Shielding gas has to reach a laser weld on titanium from a throttle valve on the moving welding head. Design the pipe between the valve and the weld.

- Datum: the laser's focus, level with the tops of the workpieces.
- Valve outlet: a socket 6.35 mm in bore and 8 mm deep, facing straight down. Its mouth is 165 mm above the focus, and its axis 63 mm beside the vertical beam. An M3 set screw enters it from the side, 4 mm above the mouth.
- Argon flows at up to 20 l/min, and must leave within 25 mm of the focus, pointing at it.
- Keep 10 mm clear of the workpieces and of the beam.
- Users re-aim the jet for new experiments.
- A wrong move can drive the pipe into a tray. The head must not suffer for it.
- Five a year.

Re-aiming by hand and yielding in a crash both call for something soft. An annealed copper tube bends with the fingers and gives way before the head does, so it needs no joint. Each bend hardens the copper, so a pipe that has grown stiff must be replaced.

The tube is 6.35 mm outside to fit the socket, with a 1 mm wall under the set screw. Its 4.35 mm bore passes 20 l/min at about 22 m/s (333 cm³/s through 14.9 mm²).

From the socket's end it drops straight for 103 mm, which keeps it parallel to the beam and well aside of it. One 45° bend on an 18 mm radius then turns it toward the focus, and a 60 mm straight guides the jet. The mouth ends 22 mm from the focus. Cut square, its nearest rim is 13 mm above the workpieces and 13 mm from the beam.

The model, in CadQuery:

```python
"""Gas nozzle.

The origin is the middle of the pipe's upper end, at the bottom of the valve's socket: 173 mm above the focus and 63 mm beside the beam.
z points up, and x from the pipe toward the beam.
"""

import math
import cadquery as cq

EAR_RISE = 7
SMALL_HEIGHT = 55
Z_BACK = 400
HEAD_PLATE_Y = Z_BACK + SMALL_HEIGHT + EAR_RISE
BEAM_AT = (76, 505)
LENS_Z, FOCAL_LENGTH = 1140, 120
FOCUS = cq.Vector(*BEAM_AT, LENS_Z - FOCAL_LENGTH)
VALVE, VALVE_X, VALVE_Z = (28, 20, 30), 42, 1200
NOZZLE_TUBE, NOZZLE_BEND, NOZZLE_STANDOFF, NOZZLE_SOCKET = (6.35, 1), (45, 18), 22, 8
NOZZLE_START = cq.Vector(VALVE_X, HEAD_PLATE_Y - VALVE[1] / 2, VALVE_Z - VALVE[2] / 2 + NOZZLE_SOCKET)


def aimed_legs(start, bend, standoff):
    """The two straights of a tube that drops from start and bends toward the focus."""
    slope, aside = math.radians(bend[0]), math.hypot(FOCUS.x - start.x, FOCUS.y - start.y)
    back = bend[1] * math.tan(slope / 2)
    return start.z - FOCUS.z - aside / math.tan(slope) - back, aside / math.sin(slope) - back - standoff


legs = aimed_legs(NOZZLE_START, NOZZLE_BEND, NOZZLE_STANDOFF)

(d, wall), (turn, radius) = NOZZLE_TUBE, NOZZLE_BEND
slope = math.radians(turn)
path = (
    cq.Workplane("XZ")
    .lineTo(0, -legs[0])
    .tangentArcPoint((radius * (1 - math.cos(slope)), -radius * math.sin(slope)), relative=True)
    .polarLine(legs[1], turn - 90)
)

result = cq.Workplane("XY").circle(d / 2).circle(d / 2 - wall).sweep(path)
```
